Sixty of these a year will carry the stepper on top of a lift's lead screw. Heights are from the top of the bearing block below; sideways sizes are from the screw's axis.

The block holds a 22 mm bearing pair whose top lies 1.5 mm down, and the outer rings need clamping. A lock nut, 15 mm across its corners, stands up to 4.5 mm. The screw ends at 17 mm. The motor is 42 mm square, with a 22 mm pilot, a shaft 20 mm long and M3 threads at ±15.5 mm. Its screws come up from under the bearing block. Shaft and screw meet, 1 mm apart, in a coupling 19 mm in diameter, from height 7 to 31. The coupling's clamp screws face forward at 11 and 27 mm, 6.25 mm off the axis.

A rectangular tube, 44 × 48 mm inside, slips over everything and is screwed on from the rear at ±9 mm, height 8. Motor torque is 0.44 N m; the screw can push up with 270 N.

Three jobs meet here: spacing the motor, centring it, and clamping the bearings. One aluminium block, milled from sawn stock, is meant to do all three, so motor and screw share one axis.

Its height is 38 mm: 17 of screw, 1 of gap and 20 of shaft. A spigot underneath, 21.94 mm in diameter and 1.9 mm long, ±0.05 mm, enters the bearing seat to press on the outer rings. It is longer than they lie deep, because each bearing may be 0.12 mm under its nominal width: with a spigot of 1.5 mm the block could land first and leave the pair up to 0.24 mm loose. So the block stands on the rings, nominally 0.16 to 0.4 mm clear of the bearing block, and motor and tube rise with it. That opens the gap between shaft and screw to 1.16 to 1.4 mm; the shaft still reaches over 12 mm into the coupling. The four long motor screws supply that clamping and also take the 270 N, about 70 N each.

The upper bore is 22.1 mm. It centres the motor's pilot and leaves 1.5 mm around the coupling. Lower down it narrows to 19 mm, which clears the lock nut and leaves metal for the spigot.

Two 6.5 mm holes from the front let a key reach the coupling's screws before the tube goes on. The outside is 43.8 × 47.8 mm, so the tube slides over with 0.1 mm on each side.

The model, in build123d:

```python
"""Motor mount, drawn down on the bearing block, whose top is z = 445; fitted, it stands 0.16 to 0.4 higher, on the bearings. The screw's axis is x = -56, y = 0, and +x is the front."""

from typing import NamedTuple
from build123d import *

UP, DOWN, FRONT, REAR, FAR, NEAR = (Vector(v) for v in ((0, 0, 1), (0, 0, -1), (1, 0, 0), (-1, 0, 0), (0, 1, 0), (0, -1, 0)))
CAP, BUTTON, FLAT = "ISO4762", "ISO7380", "ISO10642"
PITCH = {2: 0.4, 2.5: 0.45, 3: 0.5, 4: 0.7, 5: 0.8, 6: 1.0, 8: 1.25, 12: 1.75}
CORE = {2: 1.6, 2.5: 2.05, 3: 2.5, 4: 3.3, 5: 4.2, 6: 5.0, 8: 6.8, 12: 10.2}
CLEAR = {2: 2.4, 2.5: 2.9, 3: 3.4, 4: 4.5, 5: 5.5, 6: 6.6, 8: 9.0}
COUNTERBORE = {2.5: 5.2, 3: 6.2, 4: 7.8, 5: 9.5, 6: 11.0, 8: 15.0}
SINK = 2.24  # a countersunk head over its thread
LEAD_IN = 0.3


class Screws(NamedTuple):
    """A bolted joint: the screws enter at `faces`, point along `way`, and reach their thread after `grip`."""

    kind: str
    d: float
    length: float
    way: Vector
    grip: float
    faces: list
    sunk: float = 0


def grid(xs, ys, zs):
    return [(x, y, z) for x in xs for y in ys for z in zs]


def both(v, about=0):
    return (about - v, about + v)


MOTOR_HOLES = 15.5
MOTOR_PILOT = 22
SCREW_X = -56
HEAD_Z = (420, 445)
BEARING_D = 22
SPIGOT = 1.9  # +/- 0.05; the outer rings lie 1.5 to 1.74 deep
MOUNT_TOP, COUPLING_Z = 483, (452, 476)
HUB_SCREWS = grid((0,), (6.25,), (COUPLING_Z[0] + 4, COUPLING_Z[1] - 4))  # the coupling's clamp screws lie across its hubs, beside the shafts
TOWER = (48, 52)
TOWER_WALL = 2
INSIDE = [v - 2 * TOWER_WALL - 0.2 for v in TOWER]
MOTOR_UP = Screws(CAP, 3, 60, UP, MOUNT_TOP - HEAD_Z[0], grid(both(MOTOR_HOLES, SCREW_X), both(MOTOR_HOLES), (HEAD_Z[0],)), 7)
TOWER_LOW = Screws(BUTTON, 3, 8, FRONT, TOWER_WALL + 0.1, grid((SCREW_X - TOWER[0] / 2,), both(9), (HEAD_Z[1] + 8,)))


def outline(axis, corners, at):
    """A sketch across `axis`. Corners are (u, v) or (u, v, radius): x, y for "z"; y, z for "x"; x, z for "y"."""
    with BuildSketch() as sketch:
        with BuildLine():
            Polyline(*[c[:2] for c in corners], close=True)
        make_face()
        for c in (c for c in corners if len(c) > 2):
            fillet(sketch.vertices().sort_by_distance((*c[:2], 0))[0], c[2])
    return {"z": Plane.XY.offset(at), "x": Plane.YZ.offset(at), "y": Plane.XZ.offset(-at)}[axis] * sketch.sketch


def prism(axis, corners, span, mode=Mode.ADD):
    extrude(outline(axis, corners, min(span)), abs(span[1] - span[0]), dir={"x": FRONT, "y": FAR, "z": UP}[axis], mode=mode)


def frame(u, v, *radius):
    return [(u[0], v[0], *radius), (u[1], v[0], *radius), (u[1], v[1], *radius), (u[0], v[1], *radius)]


def along(points, way, start=0):
    return Locations(*[Plane(Vector(p) + way * start, z_dir=way).location for p in points])


def rods(points, way, d, length, start=0, mode=Mode.ADD):
    with along(points, way, start + length / 2):
        Cylinder(d / 2, length, mode=mode)


def holes(points, way, d, depth, start=0):
    rods(points, way, d, depth, start, Mode.SUBTRACT)


def countersinks(points, way, d, to, start=0):
    with along(points, way, start + (d - to) / 4):
        Cone(d / 2, to / 2, (d - to) / 2, mode=Mode.SUBTRACT)


def seats(points, way, d, depth):
    """Bearing seats and spigot bores, with their lead-in."""
    holes(points, way, d, depth)
    countersinks(points, way, d + 2 * LEAD_IN, d)


def threads(points, way, d, depth, start=0):
    """Blind tapped holes, drilled three pitches deeper than the thread."""
    holes(points, way, CORE[d], depth + 3 * PITCH[d], start)
    holes(points, way, d, depth, start)


def tapped(*joints):
    for s in joints:
        threads(s.faces, s.way, s.d, s.length + s.sunk - s.grip + 2 * PITCH[s.d], s.grip)


def cleared(*joints):
    for s in joints:
        holes(s.faces, s.way, CLEAR[s.d], s.grip)
        if s.kind == FLAT:
            countersinks(s.faces, s.way, SINK * s.d + 0.05 + 2 * s.sunk, CLEAR[s.d])
        elif s.sunk:
            holes(s.faces, s.way, COUNTERBORE.get(s.d, 4.3), s.sunk)


top = [(SCREW_X, 0, MOUNT_TOP)]
with BuildPart() as p:
    prism("z", frame(both(INSIDE[0] / 2, SCREW_X), both(INSIDE[1] / 2), 3), (HEAD_Z[1], MOUNT_TOP))
    rods([(SCREW_X, 0, HEAD_Z[1])], DOWN, BEARING_D - 0.06, SPIGOT)  # clamps the outer rings
    seats(top, DOWN, MOTOR_PILOT + 0.1, MOUNT_TOP - COUPLING_Z[0] + 1)
    holes(top, DOWN, 19, 40)
    holes([(SCREW_X + INSIDE[0] / 2, y, z) for _, y, z in HUB_SCREWS], REAR, 6.5, INSIDE[0] / 2)  # in line with the coupling's screws
    cleared(MOTOR_UP)
    tapped(TOWER_LOW)

result = p.part
```
